This gear takes the drive of a toy gearbox from a 12-tooth pinion (module 0.5, 20°, profile shift +0.3) to a steel hexagon shaft 2.5 mm across flats, 11.25 mm away, with a ratio of 2.75. Along the shaft, from the body's middle plane, the pinion's teeth run from 0.8 to 6.4 mm, where a larger wheel begins, and a journal piece on the shaft presents a stop face at -17.2 mm. Need: 100,000 a year, running dry at 40 rpm; when a child twists the toy's wheel the teeth take 32 N.

The hand load sizes the face. The profile shift of -0.3 that matches the pinion's leaves each tooth 0.785 mm thick at its root, and the highest point at which one tooth bears the load alone acts about 0.78 mm above that. At 4.4 mm the teeth see roughly 6 × 32 × 0.78/(4.4 × 0.785²) = 55 MPa, which acetal, yielding at about 65 MPa, bears with little to spare. At 2 mm they would see about 120 MPa and strip. The gear lies within the pinion's length and stays 0.8 mm from the larger wheel.

A 6 mm hub runs 18.4 mm back to the journal piece, so the gear is located endwise without a separate spacer. Only 7 mm of it grips the hexagon, with a crush rib on every flat. The rest is a clear bore, so the shaft enters easily.

The gear is injection moulded with a 1.35 mm web and a 1 mm rim under the teeth, which keeps sections even. The gate sits in a 0.5 mm deep well in the end face, so its stub can't touch the neighbouring wheel.

CAD program (FreeCAD, mm):

```python
"""Output gear. Z runs along the shaft: Z = 0 is the toothed part's inner face, 1.2 mm from the body's middle plane, and the hub runs toward -Z."""

import math
import FreeCAD as App
import Part
from FreeCAD import Vector

WALL = 1.2
RIB_DRAFT, BOSS_DRAFT = 0.6, 0.85
KEY_PLAY = 0.05
CRUSH, RIB_ROOT = 0.2, 0.35  # acetal hubs are pressed on the steel shafts once, over V ribs
LEAD_IN = 0.3
WEB_T = 1.35  # the web between hub and rim
FINE = 0.5  # module, 20 degree involute
OUTPUT_TEETH = 33
SHIFT, BACKLASH = 0.3, 0.1
WHEEL_ADDENDUM, DEDENDUM = 1.1, 1.35  # long fine teeth keep a contact ratio over 1 with all play taken up
FACE = 2
GEAR_GAP = 0.8
OUTPUT_FACE = 4.4  # wide enough for a wheel that is jerked round by hand
GEAR_X = [12 - k * (FACE + GEAR_GAP) for k in range(3)]  # inner faces of the gearbox's three larger wheels; the last is the one beside this gear
OUTPUT_X = GEAR_X[2] - GEAR_GAP - OUTPUT_FACE
SHAFT_KEY = 2.5
SHAFT_SEAT = 7
SHAFT_HUB_D = 6
GEAR_RIM = 1
GATE_WELL_W, GATE_SINK = 2, 0.5  # the stub of a pin gate stays below the faces on which a gear seats and runs
OUTPUT_GATE_Y = (SHAFT_KEY + SHAFT_HUB_D) / 4
COUPLING_X = (17.2, 24.2)
OUTPUT_HUB_L = COUPLING_X[0] + OUTPUT_X
Z_AXIS = Vector(0, 0, 1)


def polygon(points):
    return Part.makePolygon(points + points[:1])


def hexagon(across_flats, z):
    r = across_flats / math.sqrt(3)
    corners = [math.radians(60 * k) for k in range(6)]
    return polygon([Vector(r * math.cos(a), r * math.sin(a), z) for a in corners])


def slope(length, draft=RIB_DRAFT):
    return abs(length) * math.tan(math.radians(draft))


def turned(section):
    """Revolves (radius, height) points about the Z axis."""
    face = Part.Face(polygon([Vector(r, 0, z) for r, z in section]))
    return face.revolve(Vector(0, 0, 0), Z_AXIS, 360)


def hole_ribs(across_flats, z0, z1, grip):
    """V ribs on a hexagon hole's flats, from its mouth at z0 up to z1."""
    sections = []
    for z, x in [(z0 + LEAD_IN, RIB_ROOT - 0.1), (z0 + 3 * LEAD_IN, -grip / 2), (z1, -grip / 2)]:
        root = (RIB_ROOT - x) * 0.8
        sections.append(polygon([Vector(x, 0, z), Vector(RIB_ROOT, -root, z), Vector(RIB_ROOT, root, z)]))
    rib = Part.makeLoft(sections, True, True).translated(Vector(across_flats / 2, 0, 0))
    return [rib.rotated(Vector(0, 0, 0), Z_AXIS, angle) for angle in range(90, 450, 60)]


def bore(z0, z1, d, seat):
    """A shaft's hole: a chamfered mouth at z0, then draft up to a parallel seat that ends at z1."""
    loose = z1 - z0 - LEAD_IN - seat
    throat, r = z0 + LEAD_IN, d / 2 + slope(loose, BOSS_DRAFT)
    return turned([(0, z0), (r + 0.2, z0), (r, throat), (d / 2, throat + loose), (d / 2, z1), (0, z1)])


def key_hole(across_flats, z0, z1):
    """A hexagon socket with a lead-in at z0."""
    size, throat = across_flats + KEY_PLAY, z0 + LEAD_IN - 0.05
    return Part.makeLoft([hexagon(size + 0.3, z0), hexagon(size, throat), hexagon(size, z1)], True, True)


def teeth(module, count, shift):
    """An involute gear's outline, with a tooth on +X."""
    pitch, pressure = module * count / 2, math.radians(20)
    base, root = pitch * math.cos(pressure), pitch - module * (DEDENDUM - shift)
    tip = pitch + module * (shift + WHEEL_ADDENDUM)
    thickness = module * (math.pi / 2 + 2 * shift * math.tan(pressure)) - BACKLASH / 2

    def point(radius, side, tooth):
        roll = math.acos(min(base / radius, 1))
        half = thickness / (2 * pitch) + math.tan(pressure) - pressure - math.tan(roll) + roll
        angle = 2 * math.pi * tooth / count + side * half
        return Vector(radius * math.cos(angle), radius * math.sin(angle), 0)

    middle = (base + tip) / 2
    edges = []
    for k in range(count):
        edges += [
            Part.LineSegment(point(root, -1, k), point(base, -1, k)).toShape(),
            Part.Arc(point(base, -1, k), point(middle, -1, k), point(tip, -1, k)).toShape(),
            Part.LineSegment(point(tip, -1, k), point(tip, 1, k)).toShape(),
            Part.Arc(point(tip, 1, k), point(middle, 1, k), point(base, 1, k)).toShape(),
            Part.LineSegment(point(base, 1, k), point(root, 1, k)).toShape(),
            Part.LineSegment(point(root, 1, k), point(root, -1, k + 1)).toShape(),
        ]
    return Part.Face(Part.Wire(edges))


def ring_pocket(inner, outer, z0, z1):
    lean = slope(z1 - z0, 2)
    return turned([(inner, z0), (outer, z0), (outer - lean, z1), (inner + lean, z1)])


def webbed_gear(module, count, width, hub_d, shift):
    """Teeth on a rim, a web in the middle and a hub."""
    rim = module * (count / 2 - DEDENDUM + shift) - GEAR_RIM
    deep = min((width - WEB_T) / 2, 2 * rim - hub_d)
    gear = teeth(module, count, shift).extrude(Vector(0, 0, width))
    gear = gear.cut(ring_pocket(hub_d / 2, rim, 0, deep))
    return gear.cut(ring_pocket(hub_d / 2, rim, width, width - deep))


def gate_well(y, face):
    """A notch with radial sides across a hub's end at face, round its pin gate at y."""
    lean = GATE_WELL_W / 2 / y
    sections = []
    for z, inset in [(face, 0), (face - GATE_SINK, slope(GATE_SINK, 10))]:
        near, far = y - WALL + inset, y + WALL - inset
        a, b = [lean * reach - inset * math.hypot(1, lean) for reach in (near, far)]
        sections.append(polygon([Vector(a, near, z), Vector(b, far, z), Vector(-b, far, z), Vector(-a, near, z)]))
    return Part.makeLoft(sections, True, True)


gear = webbed_gear(FINE, OUTPUT_TEETH, OUTPUT_FACE, SHAFT_HUB_D, -SHIFT)
hub_r = SHAFT_HUB_D / 2
hub = Part.makeCone(hub_r - slope(OUTPUT_HUB_L), hub_r, OUTPUT_HUB_L, Vector(0, 0, -OUTPUT_HUB_L))
gear = gear.fuse(hub).removeSplitter()
gear = gear.cut(bore(-OUTPUT_HUB_L, OUTPUT_FACE - SHAFT_SEAT, SHAFT_KEY + 0.9, seat=LEAD_IN))
gear = gear.cut(key_hole(SHAFT_KEY, OUTPUT_FACE - SHAFT_SEAT, OUTPUT_FACE))
gear = gear.fuse(hole_ribs(SHAFT_KEY, OUTPUT_FACE - SHAFT_SEAT, OUTPUT_FACE, CRUSH)).removeSplitter()
gear = gear.cut(gate_well(OUTPUT_GATE_Y, OUTPUT_FACE))

result = gear
Part.show(result)
```
